At each end of a servo motor's stator, the copper coils must be kept off the steel; 20,000 motors are built a year. The steel end face has twelve teeth, 5 mm wide, from radius 19.1 to 27.9, with wider tips from there in to the 35.5 mm bore, and four 1.7 mm holes at radius 28.4, in line with every third tooth. Paper 0.25 mm thick lines the slots and stands 1 mm out of them. Each tooth is wound with 0.5 mm wire between radii 19.8 and 27.2, building up to 3.8 mm high. At the rear end only, the wire ends go to 24 pins of 1 mm with knurled feet, two a tooth, 29.05 mm out along the tooth and 2.5 to either side; a flat circuit board of 37 mm bore then lands over the coils, with 2.2 mm sensor beads beneath it, at radius 24.5, where the winding is 3 mm high. The housing leaves a 61.8 mm bore and 9 mm of length, and the winding runs up to 150 °C.

Twelve loose caps would mean twelve placings at each end, so I join them into one ring. It is PPS with 40 % glass, which stands the heat and the pull of the wire.

Over each tooth lies a saddle 2 mm thick, its edges rounded to 1 mm for the first turns. A cheek 7.8 wide keeps the wire off the bore. It stands 7.5 mm high, so the board rests on it, clear of the end turns, 5.8 at their highest, and of the beads, which reach 7.3 and so pass 0.2 under it. An outer wall 5.5 high holds the wire on the other side.

Four pegs of 1.76 mm press into the 1.7 mm holes. The wall has 24 blind holes, 0.99 wide and 2.5 deep, that grip the pins, with about 0.6 mm of plastic on either side. The same moulding serves the front, where the holes stay empty: one mould instead of two. Walls and cheeks have 0.75° of draft.

The part in CadQuery (millimetres):

```python
"""Tooth insulator."""

import math
import cadquery as cq

LEAD_IN = 0.6
TEETH = 12
TOOTH_PITCH = 360 / TEETH
TOOTH_W = 5
TIP_R = 19.1
YOKE_R = 27.9
PEGS = 4
PEG_R = 28.4
PEG_D = 1.76
PEG_L = 3
CAP_D, CAP_WALL_H, CAP_H, CAP_FLOOR, CAP_EDGE, CAP_DRAFT = 60.6, 5.5, 7.5, 2, 1, 0.75
CAP_CHEEK = (1.1, 7.8)  # thickness and width
TERMINAL_AT = (29.05, 2.5)
TERMINAL_D = 1
TERMINAL_SUNK = 2.5
TERMINAL_GRIP = 0.01


def tan(angle):
    return math.tan(math.radians(angle))


def turned(points):
    """Revolves a profile of (radius, z) about the z axis."""
    return cq.Workplane("XZ").polyline(points).close().revolve(360, (0, 0), (0, 1))


def yoke_outline(flat_r, z):
    """The yoke's inner polygon at height z, with a flat facing each tooth."""
    corner_r = flat_r / math.cos(math.radians(TOOTH_PITCH / 2))
    angles = [math.radians((i + 0.5) * TOOTH_PITCH) for i in range(TEETH)]
    return cq.Wire.makePolygon(
        [cq.Vector(corner_r * math.cos(a), corner_r * math.sin(a), z) for a in angles], close=True
    )


def make_tooth_insulator():
    """One end ring for all twelve teeth; the front one's terminal holes stay empty."""
    # The wire is wound over it, between its cheek and the ring's wall
    saddle = (
        cq.Workplane(origin=((TIP_R + YOKE_R) / 2, 0, 0))
        .box(YOKE_R - TIP_R + 1, TOOTH_W, CAP_FLOOR, centered=(True, True, False))
        .edges("|X and >Z")
        .fillet(CAP_EDGE)
    )
    cheek = (
        cq.Workplane(origin=(TIP_R - CAP_CHEEK[0] / 2, 0, 0))
        .rect(*CAP_CHEEK)
        .extrude(CAP_H, taper=CAP_DRAFT)
    )
    saddle = saddle.union(cheek)

    peg = turned(
        [(0, 0), (PEG_D / 2, 0), (PEG_D / 2, LEAD_IN - PEG_L), (PEG_D / 2 - 0.25, -PEG_L), (0, -PEG_L)]
    ).translate((PEG_R, 0, 0))

    draft = CAP_WALL_H * tan(CAP_DRAFT)
    bore = cq.Solid.makeLoft([yoke_outline(YOKE_R, 0), yoke_outline(YOKE_R + draft, CAP_WALL_H)])
    cap = cq.Workplane(obj=cq.Solid.makeCone(CAP_D / 2, CAP_D / 2 - draft, CAP_WALL_H)).cut(
        cq.Workplane(obj=bore)
    )
    for i in range(TEETH):
        cap = cap.union(saddle.rotate((0, 0, 0), (0, 0, 1), i * TOOTH_PITCH))
    for i in range(PEGS):
        cap = cap.union(peg.rotate((0, 0, 0), (0, 0, 1), i * 360 / PEGS))

    terminal_angle = math.degrees(math.atan2(TERMINAL_AT[1], TERMINAL_AT[0]))
    for side in (-1, 1):
        terminals = (
            cq.Workplane(origin=(0, 0, CAP_WALL_H))
            .polarArray(math.hypot(*TERMINAL_AT), side * terminal_angle, 360, TEETH)
            .circle((TERMINAL_D - TERMINAL_GRIP) / 2)
            .extrude(-TERMINAL_SUNK)
        )
        cap = cap.cut(terminals)
    return cap


result = make_tooth_insulator()
```
